At an exoskeleton's wrist, two ropes come out of their sheaths along the forearm and must each turn about 90° to the side. Each needs its own small pulley.

- Rope: 0.8 mm tungsten, which wants a pulley of at least ten rope diameters. It pulls up to 170 N.
- Both pulleys turn on one fixed steel sleeve, 4.5 mm in diameter and 4.6 mm long between its end faces. The ropes run 2.2 mm apart.
- Fixed walls stand 5.4 mm from the sleeve's axis. A slack rope must not slip between wall and pulley.
- The ropes carry 7.6 A, warm by up to 35 K in a stroke, and must stay insulated from the metal sleeve.
- Slow motion, about three turns per stroke; the bore is greased.
- Two per exoskeleton, 20 a year.

Insulation rules out a metal pulley, and the warm rope speaks against a soft plastic. Phenolic laminate insulates, stays hard and turns well from rod.

The rope's centre runs on a 9 mm circle, 11 rope diameters. The rim is 10.2 mm, so the rope lies 0.2 mm below it, and the 0.3 mm left to the fixed walls is too narrow for a 0.8 mm rope.

Two pulleys share a 4.6 mm sleeve, so each is 2.1 mm wide and 0.4 mm of end play is left. The groove is as wide as the rope at its root and opens to 1.5 mm, which leaves a 0.3 mm lip on each side.

A rope that turns 90° at 170 N loads the bore with 240 N. On 4.5 × 2.1 mm that is 25 MPa, modest for slow, greased running. The bore is 4.6 mm.

The part in CadQuery (millimetres):

```python
"""Guide pulley."""

import cadquery as cq

FINE_TENDON_D = 0.8
GUIDE_PULLEY = dict(pitch=9, rim=10.2, width=2.1, bore=4.6, line=FINE_TENDON_D)


def turned(*profile):
    """A solid about z from (radius, z) corners."""
    return cq.Workplane("XZ").polyline(profile).close().revolve(360, (0, 0), (0, 1))


def sheave_profile(pitch, rim, width, bore, line):
    root, flank = (pitch - line) / 2, min((rim - pitch + line) / 2, width / 2 - line / 2 - 0.3)
    return [
        (bore / 2, 0),
        (rim / 2, 0),
        (rim / 2, (width - line) / 2 - flank),
        (root, (width - line) / 2),
        (root, (width + line) / 2),
        (rim / 2, (width + line) / 2 + flank),
        (rim / 2, width),
        (bore / 2, width),
    ]


result = turned(*sheave_profile(**GUIDE_PULLEY))
```
